Each arm of our toy quadcopter has a lamp that shines down, so the pilot can read the craft's heading. Design the lens, 120,000 a year.

It lies inside the arm on a floor 1 mm thick and 7 mm wide, over an opening with round ends, 13.3 × 4.5 mm. Take the opening's centre on the floor's inner face as datum.

The lamp board, 24 × 5.6 × 0.8 mm, lies parallel to the floor with its near face 1 mm above it. Two small LEDs with their resistors sit on that face and look out through the opening. The board has 1.3 mm holes 7.6 mm either side of centre, and nothing else locates it lengthwise. Posts in the arm press it down from behind.

The lens must stay in when the arm is knocked and must come in from inside. No glue, please.

The lens passes light, fills the opening and locates the board, so I mould it in clear PC, which takes knocks better than acrylic.

A flange 17.8 × 5.6 × 1 mm lies on the floor and fills the gap up to the board. It is larger than the opening, so the lens cannot fall out, and the board traps it from behind without glue.

The window is 13 × 4.4 mm and reaches 1.6 mm down, through the 1 mm floor, so it stands 0.6 mm proud outside. Its sides taper by 8°, which guides it into the opening.

A pocket of 11.2 × 2.6 mm, 1.6 mm deep, gives the LEDs and resistors room and leaves the window 1 mm thick, the same as the flange.

Two pegs, 1.1 mm across at the tip and 1.1 mm high, stand in the board's holes and fix its place. All faces draw straight, with the parting at the back of the flange.

The model, in CadQuery:

```python
"""Lamp lens."""

import math
import cadquery as cq

WALL = 1
LAMP_BOARD = (24, 5.6, 0.8)
LENS_WINDOW = (13, 4.4)
LENS_PEG_X = 7.6


def tan(degrees):
    return math.tan(math.radians(degrees))


length, width = LENS_WINDOW
plate = (
    cq.Workplane("XY")
    .box(2 * LENS_PEG_X + 2.6, LAMP_BOARD[1], WALL, centered=(True, True, False))
    .edges("|Z")
    .fillet(1)
)
window = cq.Workplane("XY").slot2D(length, width).extrude(-1.6, taper=8)
pocket = (
    cq.Workplane("XY")
    .workplane(offset=WALL)
    .slot2D(length - 1.8, width - 1.8)
    .extrude(-1.6, taper=5)
)
pegs = (
    cq.Workplane("XY")
    .workplane(offset=WALL)
    .pushPoints([(-LENS_PEG_X, 0), (LENS_PEG_X, 0)])
    .circle(1.1 / 2 + 1.1 * tan(2))
    .extrude(1.1, taper=2)
)
lens = plate.union(window).cut(pocket).union(pegs)

result = lens
```
